- The rear half of a small camera case; it carries the case on two side pegs.
- Datum: middle of the peg axis, which lies along y; x forward, z up.
- Pegs: shanks 5 mm across and 4 mm long, fixed in from both sides at x 0, z 0, with shoulders against faces at y ±18.5.
- Front half: joins at x 4.2, outline 37 x 36 mm, inner side faces at y ±16.5. It must be located sideways.
- Screws: four 2.2 x 16 tapping screws on 26 x 25 mm, driven from behind into the front half. Heads 4.2 mm across and 1.83 mm high seat at x -3.5 and must not stand out.
- Camera board and its socket reach back to x 2.7. A ribbon 16 mm wide leaves downward, and the camera gives off some heat.
- Knock of 3 N on the case. Storage up to 50 °C.
- Make 300 a year.

The pegs carry the whole case, so the side walls are 4 mm thick and hold each shank over its full length. The bores are 5.3 mm, which leaves room for glue. The other walls are 2 mm.

The outer face is at x -5.5, which puts the screw heads in wells 2 mm deep. Bosses of 4 mm radius carry the heads. They end at x 2.1, 0.6 mm short of the camera's socket.

Two tongues, 1.4 mm high, enter the front half with 0.2 mm of play a side. A slit 17 x 0.8 mm in the lower edge lets the ribbon out at the seam. Four upright slots, 2 x 11 mm, let heat out through the rear face.

It is PETG, printed open side up, so the tongues finish on top. The screw seats face the bed and need support.

CAD program (CadQuery, mm):

```python
"""Housing back."""

import cadquery as cq

TAP_CLEAR = 2.5
CAM_W, CAM_H, CAM_HALF, CAM_BACK, CAM_WALL, CAM_R = 37, 36, 9.7, -5.5, 2, 1.5
CAM_SCREW_PITCH = (26, 25)
CAM_WELL_D = 5.6
CAM_WELL_DEPTH = 2
CAM_FRONT = CAM_BACK + 2 * CAM_HALF
BACK_BOSS_R = 4
VENT_W, VENT_H, VENT_PITCH = 2, 11, 8.6
SEAM = 0.3
TONGUE_T, TONGUE_H, TONGUE_PLAY = 1.8, 1.4, 0.2
PEG_SHANK_D = 5
PEG_SHANK_L = 4
PEG_PLAY = 0.3
BOARD_POST_H = 5.4
BOARD_ROOM = 4.4
BOARD_X = CAM_FRONT - CAM_WALL - BOARD_POST_H
RIBBON_W, RIBBON_T = 17, 0.8  # slit under the housing for the camera's 16 mm ribbon


def housing_half(floor, way, side_wall, boss_r, boss_top):
    """An open box along x, its floor's outside at floor. The screw boss in each corner ends at boss_top, short of the camera's board."""
    plane = cq.Plane(origin=(floor, 0, 0), xDir=(0, way, 0), normal=(way, 0, 0))
    inside = cq.Workplane(plane).workplane(offset=CAM_WALL)
    boss_h = abs(boss_top - floor) - CAM_WALL
    box = (
        cq.Workplane(plane)
        .rect(CAM_W, CAM_H)
        .extrude(CAM_HALF)
        .edges("|X")
        .fillet(CAM_R)
        .faces(cq.selectors.DirectionMinMaxSelector(plane.zDir, False))
        .edges()
        .chamfer(0.5)
        .faces(cq.selectors.DirectionMinMaxSelector(plane.zDir, True))
        .edges()
        .chamfer(SEAM)
    )
    cavity = inside.rect(CAM_W - 2 * side_wall, CAM_H - 2 * CAM_WALL).extrude(CAM_HALF, combine=False)
    bosses = (
        inside.rarray(CAM_W, CAM_H, 2, 2)
        .rect(CAM_W - CAM_SCREW_PITCH[0] + 2 * boss_r, CAM_H - CAM_SCREW_PITCH[1] + 2 * boss_r)
        .extrude(boss_h, combine=False)
        .edges("|X")
        .fillet(boss_r)
        .intersect(inside.rect(CAM_W - CAM_WALL, CAM_H - CAM_WALL).extrude(boss_h, combine=False))
    )
    return box.cut(cavity).union(bosses)


seam = CAM_BACK + CAM_HALF
back = housing_half(CAM_BACK, 1, PEG_SHANK_L, BACK_BOSS_R, BOARD_X - BOARD_ROOM)
back = back.cut(cq.Workplane("XZ").circle((PEG_SHANK_D + PEG_PLAY) / 2).extrude(CAM_W / 2, both=True))
back = back.cut(
    cq.Workplane("YZ", origin=(CAM_BACK, 0, 0))
    .rarray(VENT_PITCH, 1, 4, 1)
    .slot2D(VENT_H, VENT_W, 90)
    .extrude(CAM_WALL)
)
back = (
    back.copyWorkplane(cq.Workplane(cq.Plane(origin=(CAM_BACK, 0, 0), xDir=(0, 1, 0), normal=(-1, 0, 0))))
    .rarray(*CAM_SCREW_PITCH, 2, 2)
    .cboreHole(TAP_CLEAR, CAM_WELL_D, CAM_WELL_DEPTH)
)
back = back.cut(cq.Workplane("XY").box(2 * RIBBON_T, RIBBON_W, 2 * CAM_WALL).translate((seam, 0, -CAM_H / 2)))
# two tongues locate the housing
back = back.union(
    cq.Workplane("YZ", origin=(seam, 0, 0))
    .rarray(CAM_W - 2 * (CAM_WALL + TONGUE_PLAY) - TONGUE_T, 1, 2, 1)
    .rect(TONGUE_T, CAM_H - 2 * (CAM_WALL + TONGUE_PLAY))
    .extrude(TONGUE_H, taper=8)
)

result = back
```
